This shaft carries a servo motor's rotor and is also its output. All positions are in mm rearward from the shoulder against which the customer's pulley seats.

- Pulley: 32 k6 from -58 to 0; closed keyway DIN 6885, 10 wide, 45 long, centred at -30; M12 centre hole DIN 332.
- Rubber seal lip on 35 mm, between 2 and 9.
- Front bearing, bore 35, from 13 to 30, fixed both ways; a 35 x 1.5 circlip goes on from the front.
- Rotor core, bore 40, pressed on from the rear, from 56 to 154.
- Rear bearing, bore 25, from 196 to 211.
- Encoder at 228: 1:3 taper plug, 8 mm down to 6, drawn in by a central M4 screw.
- Belt pull 1,000 N at -29; torque 28 N m peak; 4,700 rpm.
- 2,500 a year.

Steps that grow toward one collar let every part slide on from its own end. The collar, 44 mm across from 30 to 56, stops the front bearing on one side and the rotor core on the other.

Stress is low. At the circlip groove, 33 mm across, the pull bends the shaft with 1,000 x 42 N mm, which is 12 MPa. Plain C45 is enough, and its seal track can be hardened against the lip.

The shaft is turned, the keyway milled 5 mm deep, and the seats ground between a centre in the M12 hole's 60 degree mouth and a plug in the encoder's taper. The core's seat is 0.04 mm over its 40 mm bore and holds by friction. Behind it a 31 mm neck lets the core pass and gives the rear bearing its shoulder.

The tail is 22 mm across, with the encoder's taper and an M4 thread inside.

The part in CadQuery (millimetres):

```python
"""Shaft."""

import math
import cadquery as cq

FRONT_BEARING, FRONT_BEARING_X = (35, 72, 17), 13
REAR_BEARING, REAR_BEARING_X = (25, 52, 15), 196
SHAFT_CLIP_GROOVE, SHAFT_CLIP_T = 33, 1.5  # DIN 471
BORE_CLIP_X = FRONT_BEARING_X + FRONT_BEARING[2]
SPRING_X = REAR_BEARING_X + REAR_BEARING[2]
STACK_X = 60
STACK_L = 90
STACK_END = STACK_X + STACK_L
CORE_BORE = 40
PLATE_T = 4
SHAFT_D, SHAFT_L = 32, 58
KEYWAY_W, KEYWAY_L, KEYWAY_DEPTH, KEYWAY_X = 10, 45, 5, -30
END_THREAD, END_THREAD_L = 12, 28
COLLAR_D, NECK_D, TAIL_D, TAIL_X = 44, 31, 22, 228
TAPER_D, TAPER_TIP, TAPER_L = 8, 6, 6  # 1:3 taper of the encoder
K_FIT, CORE_FIT = 0.01, 0.04


def slope(degrees):
    return math.tan(math.radians(degrees))


def turned(points):
    """A solid of revolution through points (along, radius)."""
    return cq.Workplane("XY").polyline(points).close().revolve(360, (0, 0, 0), (1, 0, 0))


def drilled(x, way, d, depth, tap, tap_depth):
    """What a drill of 118 degrees takes, with its thread at the major diameter."""
    points = [(-1, 0), (-1, tap / 2), (tap_depth, tap / 2), (tap_depth, d / 2), (depth, d / 2), (depth + 0.3 * d, 0)]
    return turned([(x + way * along, r) for along, r in points])


SHAFT_STEPS = [(-SHAFT_L, SHAFT_D + K_FIT), (0, FRONT_BEARING[0] + K_FIT), (BORE_CLIP_X, COLLAR_D), (STACK_X - PLATE_T, CORE_BORE + CORE_FIT), (STACK_END + PLATE_T + 1, NECK_D),
               (REAR_BEARING_X, REAR_BEARING[0] + K_FIT), (SPRING_X + 1, TAIL_D)]
SHAFT_CHAMFER, SHOULDER_CHAMFER, SHAFT_CLIP_W = 1, 0.3, SHAFT_CLIP_T + 0.1
END_SINK, END_DRILL, END_DRILL_L = 17, 10.2, 35
TAIL_THREAD_L, TAIL_DRILL_L = 18, 21


def shaft_profile():
    """The outside as (x, radius), with a lead-in on every step."""
    ends = [x for x, _ in SHAFT_STEPS[1:]] + [TAIL_X]
    points = []
    for k, ((x, d), end) in enumerate(zip(SHAFT_STEPS, ends)):
        r, lead = d / 2, (SHAFT_CHAMFER, SHOULDER_CHAMFER, 0.5)[min(k, 2)]
        points += [(x, r - lead), (x + lead, r)] if x <= BORE_CLIP_X else [(x, r)]
        points += [(end - 0.5, r), (end, r - 0.5)] if x >= BORE_CLIP_X else [(end, r)]
    return points


clip_groove = (
    cq.Workplane("YZ", origin=(FRONT_BEARING_X - SHAFT_CLIP_W, 0, 0))
    .circle(FRONT_BEARING[0])
    .circle(SHAFT_CLIP_GROOVE / 2)
    .extrude(SHAFT_CLIP_W)
)
keyway = (
    cq.Workplane("XY", origin=(KEYWAY_X, 0, SHAFT_D / 2 - KEYWAY_DEPTH))
    .slot2D(KEYWAY_L, KEYWAY_W)
    .extrude(KEYWAY_DEPTH + 1)
)

shaft = (
    turned([(-SHAFT_L, 0), *shaft_profile(), (TAIL_X, 0)])
    .cut(clip_groove)
    .cut(drilled(-SHAFT_L, 1, END_DRILL, END_DRILL_L, END_THREAD, END_THREAD_L))
    .cut(turned([(-SHAFT_L, 0), (-SHAFT_L, END_SINK / 2), (-SHAFT_L + END_SINK / 2 / slope(30), 0)]))
    .cut(drilled(TAIL_X, -1, 3.3, TAIL_DRILL_L, 4, TAIL_THREAD_L))
    .cut(turned([(TAIL_X, 0), (TAIL_X, TAPER_D / 2), (TAIL_X - TAPER_L, TAPER_TIP / 2), (TAIL_X - TAPER_L - 1, TAPER_TIP / 2), (TAIL_X - TAPER_L - 1, 0)]))
    .cut(keyway)
)

result = shaft
```
